- Shuts the battery bay under a small quadcopter and carries its camera.
- Datum: middle of the hinge pin, which lies along x; y rearward, z up.
- Pin: 1.5 mm, held in two cheeks 19.2 mm apart.
- Bay: rim at z -0.7; opening 26.4 mm wide, from y 3.2 to 53.6.
- Latch on the body: a tongue 12 mm wide with its front face at y 50.4. Its barb reaches forward to y 49.4 and catches at z -2.25.
- Stop for the open door: a bar on the body, front face at y -0.74, lower edge at z 2.2. The door should open about 90 degrees.
- Camera case, 6 g: roof at z -3.0, with 4.1 mm holes at x 7 and -7, y 4.9, and at x 0, y 31.9. Inside, the screw bosses of its lower half end at z -9.2. Screws of 1.7 x 6 mm come from below, heads at z -10.5.
- Loads: a 16 g cell, and a hand that pushes the open door.
- 100,000 a year.

The hinge, the latch edge and the camera's mounts can all grow from one flat plate, so the door is a single ABS moulding, 1.5 mm thick. Only the bores of the two knuckles need side cores.

The knuckles are 4 mm long and stand at the ends of an 18.6 mm neck, with 0.3 mm to each cheek. Their 1.75 mm bores turn freely on the pin. In front of the pin the plate runs on for 3.2 mm as a tail. At 88 degrees the tail meets the bar and stops the door. A hand's push on the open door then bends the neck, so a pad thickens it by 0.6 mm.

At the rear a notch, 13 mm wide, leaves an edge at y 50.2, which the barb overlaps by 0.8 mm.

Three posts, 3.8 mm across, go down through the case's roof to z -9.2, where the screws enter 1.35 mm pilots. Wider feet hold the case 0.8 mm off the plate.

The part in CadQuery (millimetres):

```python
"""Battery door. The origin is the body's, not the hinge pin: the pin's middle lies at y -27.4, z -19.1."""

import math
import cadquery as cq

WALL = 1.0
DRAFT = 0.75
PILOT_D = 1.35
BOSS_D = 3.8
BAY_W = 26.4
BAY_REAR = 26.2
BAY_RIM = -19.8
HINGE_Y = -27.4
HINGE_Z = -19.1
PIN_L = 24
KNUCKLE_R = 1.9
KNUCKLE_L = 4
CHEEK_T, CHEEK_R, KNUCKLE_BORE = 2.4, 2.2, 1.75
DOOR_T = 1.5
DOOR_TAIL = 3.2
DOOR_DOUBLER = (12, 0.6)
LATCH_Y = 23
LATCH_W = 12
LATCH_GAP = 0.2
DOOR_Z = BAY_RIM - DOOR_T
CASE_HALF = 6.2
CASE_Y = -10
CASE_STANDOFF = 0.8
CASE_Z = DOOR_Z - CASE_STANDOFF - CASE_HALF
CASE_SCREWS = [(7, -12.5), (-7, -12.5), (0, 14.5)]


def lean(height, draft=DRAFT):
    return abs(height) * math.tan(math.radians(draft))


def post(d, tip, root, draft=DRAFT):
    """A round boss or core pin: d across at its tip, and growing toward its root."""
    return cq.Solid.makeCone(
        d / 2, d / 2 + lean(root - tip, draft), abs(root - tip), cq.Vector(0, 0, tip), cq.Vector(0, 0, root - tip)
    )


def pad(length, width, tip, root, corner, draft=DRAFT):
    """A rib, pad or pocket: length x width at its tip, and growing toward its root."""
    grow = lean(root - tip, draft)
    outline = cq.Sketch().rect(length + 2 * grow, width + 2 * grow).vertices().fillet(corner + grow)
    return (
        cq.Workplane(cq.Plane((0, 0, root), (1, 0, 0), (0, 0, tip - root)))
        .placeSketch(outline)
        .extrude(abs(root - tip), taper=draft)
    )


neck, wide = PIN_L - 2 * CHEEK_T - 0.6, BAY_W + 2 * WALL
shoulder, rear = HINGE_Y + CHEEK_R + 1.2, BAY_REAR + WALL

door = (
    cq.Workplane("XY", origin=(0, (shoulder + rear) / 2, DOOR_Z))
    .rect(wide, rear - shoulder)
    .extrude(DOOR_T)
    .edges("|Z")
    .fillet(1.6)
)
tail = cq.Workplane("XY", origin=(0, HINGE_Y - DOOR_TAIL, DOOR_Z)).box(neck, 10, DOOR_T, centered=(True, False, False))
notch = cq.Workplane("XY", origin=(0, LATCH_Y - LATCH_GAP, DOOR_Z - 1)).box(
    LATCH_W + 1, 10, DOOR_T + 2, centered=(True, False, False)
)
door = door.union(tail).cut(notch)

# the neck bears a hand's push on the open door
doubler = pad(neck - 0.8, DOOR_DOUBLER[0], DOOR_Z - DOOR_DOUBLER[1], DOOR_Z + 0.1, 1, 10)
door = door.union(doubler.translate((0, HINGE_Y - DOOR_TAIL + 0.4 + DOOR_DOUBLER[0] / 2, 0)))

knuckle_r = KNUCKLE_R - 0.02
for x in (neck / 2 - KNUCKLE_L, -neck / 2):
    knuckle = (
        cq.Workplane("YZ", origin=(x, HINGE_Y, HINGE_Z))
        .moveTo(-knuckle_r, 0)
        .threePointArc((0, knuckle_r), (knuckle_r, 0))
        .lineTo(knuckle_r, DOOR_Z - HINGE_Z)
        .lineTo(-knuckle_r, DOOR_Z - HINGE_Z)
        .close()
        .extrude(KNUCKLE_L)
    )
    door = door.union(knuckle)
bore = cq.Workplane("YZ", origin=(0, HINGE_Y, HINGE_Z)).circle(KNUCKLE_BORE / 2).extrude(wide / 2, both=True)
door = door.cut(bore)

screws = [(x, CASE_Y + y) for x, y in CASE_SCREWS]
for x, y in screws:
    for boss in (post(BOSS_D + 1.2, DOOR_Z - CASE_STANDOFF, DOOR_Z + 0.1, 10), post(BOSS_D, CASE_Z, DOOR_Z)):
        door = door.union(cq.Workplane(obj=boss.translate(cq.Vector(x, y, 0))))
pilots = (
    cq.Workplane("XY", origin=(0, 0, CASE_Z))
    .pushPoints(screws)
    .circle(PILOT_D / 2)
    .extrude(DOOR_Z - CASE_Z - 0.2)
)
door = door.cut(pilots)

result = door
```
